Design the end piece of a box beam's bottom flange, where the beam opens for a rail wheel. 400 a year.

Datum: the middle of the weld joint with the flange, on the upper face; Y toward the wheel.

- The flange it continues is 270 mm wide and 25 mm thick.
- The wheel's axle is at Y 450, 45 mm above the upper face. The wheel is 340 mm across and reaches 60 mm to one side of the beam's middle and 40 mm to the other; at half the places these sides are swapped.
- Two vertical seat legs, each from 66 to 135 mm off the middle, have their back faces at Y 356 and are welded to this piece.
- The beam's webs stand on it, 80 to 100 mm off the middle.
- A cross plate stands between the webs from Y 230 to 250 and needs full support.

It carries a pull of up to 52 kN along the beam. Hands can touch its outer edges.

The piece continues a 25 mm flange, so it is 25 mm S355 plate, 270 mm wide, cut by plasma. It runs 356 mm, to the backs of the seat legs.

At the upper face the wheel's rim reaches sqrt(170² - 45²) = 164 mm from its axle, to Y 286. I therefore notch the end 100 mm deep, to Y 256. That leaves 30 mm in front of the rim and still supports the cross plate, which ends at Y 250.

The notch is 132 mm wide. The wheel's wider side clears it by 6 mm, and because the notch is symmetric, one piece fits every corner. Its inner corners have a 20 mm radius to keep stress down.

Each prong is 69 mm wide and lines up with its seat leg. Even the full 52 kN over 2 x 69 x 25 mm is 15 MPa. The joint edge is bevelled from both faces to a 2 mm root, and the outer edges are broken by 0.5 mm.

CAD program (CadQuery, mm):

```python
"""Flange fork."""

import cadquery as cq

axle_y = 1400
flange_t = 25
beam_half = 135
flange_splice = 950
root_face = 2  # at each butt weld one plate is bevelled at 45 degrees down to this
edge_break = 0.5  # on the cut edges that a hand can meet; those that are welded stay square
housing_gap, shim_t = 80, 2  # the shims are chosen at assembly, until all four wheels bear and the axles are square
seat_gap = housing_gap + shim_t
seat_t = 12
seat_in = 66
leg_back = seat_gap + seat_t
fork_depth = 100


def flange_fork_blank():
    """The end of the bottom flange, notched for the wheel."""
    reach = axle_y - leg_back - flange_splice
    notch = (
        cq.Workplane("XY", origin=(0, reach - fork_depth, 0))
        .box(2 * seat_in, fork_depth, flange_t, centered=(True, False, True))
        .edges("|Z and <Y")
        .fillet(20)
    )
    return (
        cq.Workplane("XY")
        .box(2 * beam_half, reach, flange_t, centered=(True, False, True))
        .cut(notch)
    )


plate = flange_fork_blank().faces("<X or >X").edges("|Y").chamfer(edge_break)

result = plate.faces("<Y").edges("<Z or >Z").chamfer((flange_t - root_face) / 2)
```
